- Holds the shape of the skin ahead of the main spar, in an aircraft's fins and tailplane.
- Datum: 3 aft of the section's leading edge, y aft, z from its plane of symmetry.
- Skin: 0.4 thick. Its outer face runs straight from z = ±30.7 at y = 61 to ±36.9 at y = 117, is curved on either side, and is level at ±40.5 from y = 183.
- Spar: flat front face at y = 225, about 80 high.
- Air load: 1.7 kPa, twice the cruise pressure, over up to 460 of span; about 180 N a rib.
- At the tips, a lamp's cable passes at (160, 0), and an end plate needs a fixing at (45, 0). The plate lies on the web, and its two nuts for the lamp, 7.9 across and 2 high, stand through the web's plane at (160, ±21).
- 576 a year of this hand.

With only 180 N to carry, weight decides, so the rib is 0.4 mm 6061-T6 like the skin, laser-cut and folded on the brake.

A brake folds straight flanges, and the skin's longest straight run ahead of the spar is from y = 61 to 117. I put one flange there above and one below, from 65 to 115, each with a single 3.2 mm rivet. Elsewhere the web stops about 3 mm short of the skin, so it can't press a ridge into it. A third flange, 56 mm long, lies against the spar and takes one rivet on the centreline.

All flanges are 20 mm high with their rivets 12 mm from the web's back, which leaves room beyond the bend. Two holes, 38 and 52 mm, lighten the web, and the larger lets the lamp's cable through and clears the lamp's nuts by 1 mm. A small hole at (45, 0) locates the rib in a jig and takes the end plate's rivet.

The part in FreeCAD (millimetres):

```python
"""Tail nose rib left."""

import math
import FreeCAD as App
import Part
from FreeCAD import Vector

THIN = 0.4
BEND = 3  # inside radius of a bend, in thicknesses
TAB, TAB_RIVET = 20, 12  # height of a flange and of its rivet line, from the back of the web
RIVET = 3.2
RIVET_PLAY = 0.1
TAIL_SECTION = [(547, -27.5), (310, -40.5, 1400), (150, -40.5, 600), (45, -29, 150), (-3, -13, 16), (-3, 13, 16), (45, 29, 150), (150, 40.5, 600), (310, 40.5, 1400), (550, 27.5)]
TAIL_SPAR_Y = 225
SETBACK = (BEND + 1) * THIN + 1  # how far a web's edge lies inside the outer face of its flange

NOSE_TABS = [(2, 65, 115), (6, 65, 115)]  # flat, from y, to y
NOSE_HOLES = [(80, 0, 38), (160, 0, 52)]  # y, z, diameter
TOOLING = [(45, 0)]  # y, z of the rib's tooling hole, which takes the tip plate's rivet


def right_of(a, b):
    """The unit vector to the right of the way from a to b."""
    return Vector(b[1] - a[1], a[0] - b[0], 0).normalize()


def inset(corners, depth):
    """The parallel outline at that depth into the metal, for corners that all turn right."""
    out, last = [], len(corners) - 1
    for k, here in enumerate(corners):
        p = right_of(corners[k - 1], here) if k else right_of(here, corners[k + 1])
        q = right_of(here, corners[k + 1]) if k < last else p
        moved = Vector(here[0], here[1], 0) + (p + q) * (depth / (1 + p.dot(q)))
        radius = [max(here[2] - depth, 0)] if here[2:] else []
        out.append((moved.x, moved.y, *radius))
    return out


def outline(corners):
    """A face inside the corners, each rounded by its radius."""
    ends = []
    for before, here, after in zip(corners[-1:] + corners, corners, corners[1:] + corners[:1]):
        point, radius = Vector(here[0], here[1], 0), sum(here[2:])
        back = (Vector(before[0], before[1], 0) - point).normalize()
        ahead = (Vector(after[0], after[1], 0) - point).normalize()
        half = (math.pi - back.getAngle(ahead)) / 2
        reach = radius * math.tan(half)
        middle = point + (back + ahead).normalize() * (radius * (1 / math.cos(half) - 1))
        ends.append((point + back * reach, middle, point + ahead * reach, radius))
    edges = []
    for (start, middle, end, radius), following in zip(ends, ends[1:] + ends[:1]):
        if radius:
            edges.append(Part.Arc(start, middle, end).toShape())
        edges.append(Part.LineSegment(end, following[0]).toShape())
    return Part.Face(Part.Wire(edges))


def placed(face, origin, x_dir, y_dir):
    """The face moved from XY to the plane with these axes."""
    face.Placement = App.Placement(origin, App.Rotation(x_dir, y_dir, x_dir.cross(y_dir)))
    return face


def strip(corners, gauge):
    """The section of a bent sheet whose outer face follows the corners."""
    return outline(corners + inset(corners, gauge)[::-1])


def flat_at(corners, k, y, depth=0.0):
    """The point at y on the k-th straight of a (y, z) outline, at that depth under it."""
    (y0, z0), (y1, z1) = corners[k][:2], corners[k + 1][:2]
    point = Vector(y, z0 + (z1 - z0) * (y - y0) / (y1 - y0), 0) + right_of(corners[k], corners[k + 1]) * depth
    return point.x, point.y


def rivet_hole(at, outward, depth=9):
    """Cutter for a rivet whose head bears at this point and faces outward."""
    return Part.makeCylinder((RIVET + RIVET_PLAY) / 2, depth + 3, at - outward * depth, outward)


def flange(a, b, gauge, height=TAB):
    """A flange bent up from the web; its outer face runs from a to b."""
    inward = right_of(a, b)
    section = strip([(SETBACK + 1, 0), (0, 0, (BEND + 1) * gauge), (0, height)], gauge)
    section = placed(section, Vector(0, *a), Vector(0, inward.x, inward.y), Vector(1, 0, 0))
    return section.extrude(Vector(0, b[0] - a[0], b[1] - a[1]))


def tab_on(corners, k, y0, y1, under):
    """The ends of a flange from y0 to y1 on the k-th straight of an outline, under a skin of that thickness."""
    return tuple(flat_at(corners, k, y, under) for y in sorted((y0, y1), reverse=corners[k][0] > corners[k + 1][0]))


def nose_rib():
    """A pierced web on x = 0, with flanges to the skin and to the spar."""
    web = placed(outline(inset(TAIL_SECTION, THIN + SETBACK + 0.5)), Vector(0, 0, 0), Vector(0, 1, 0), Vector(0, 0, 1))
    web = web.extrude(Vector(THIN, 0, 0))
    web = web.common(Part.makeBox(THIN, TAIL_SPAR_Y - SETBACK + 50, 300, Vector(0, -50, -150)))
    holes = NOSE_HOLES + [(y, z, RIVET + RIVET_PLAY) for y, z in TOOLING]
    web = web.cut([Part.makeCylinder(d / 2, THIN + 2, Vector(-1, y, z), Vector(1, 0, 0)) for y, z, d in holes])

    flanges = [flange(*tab_on(TAIL_SECTION, k, y0, y1, THIN), THIN) for k, y0, y1 in NOSE_TABS]
    flanges.append(flange((TAIL_SPAR_Y, 28), (TAIL_SPAR_Y, -28), THIN))
    piece = web.fuse(flanges).removeSplitter()

    rivets = [rivet_hole(Vector(TAB_RIVET, TAIL_SPAR_Y - THIN, 0), Vector(0, -1, 0))]
    for k, y0, y1 in NOSE_TABS:
        inward = right_of(TAIL_SECTION[k], TAIL_SECTION[k + 1])
        at = Vector(TAB_RIVET, *flat_at(TAIL_SECTION, k, (y0 + y1) / 2))
        rivets.append(rivet_hole(at, Vector(0, -inward.x, -inward.y)))
    return piece.cut(rivets)


result = nose_rib()
Part.show(result)
```
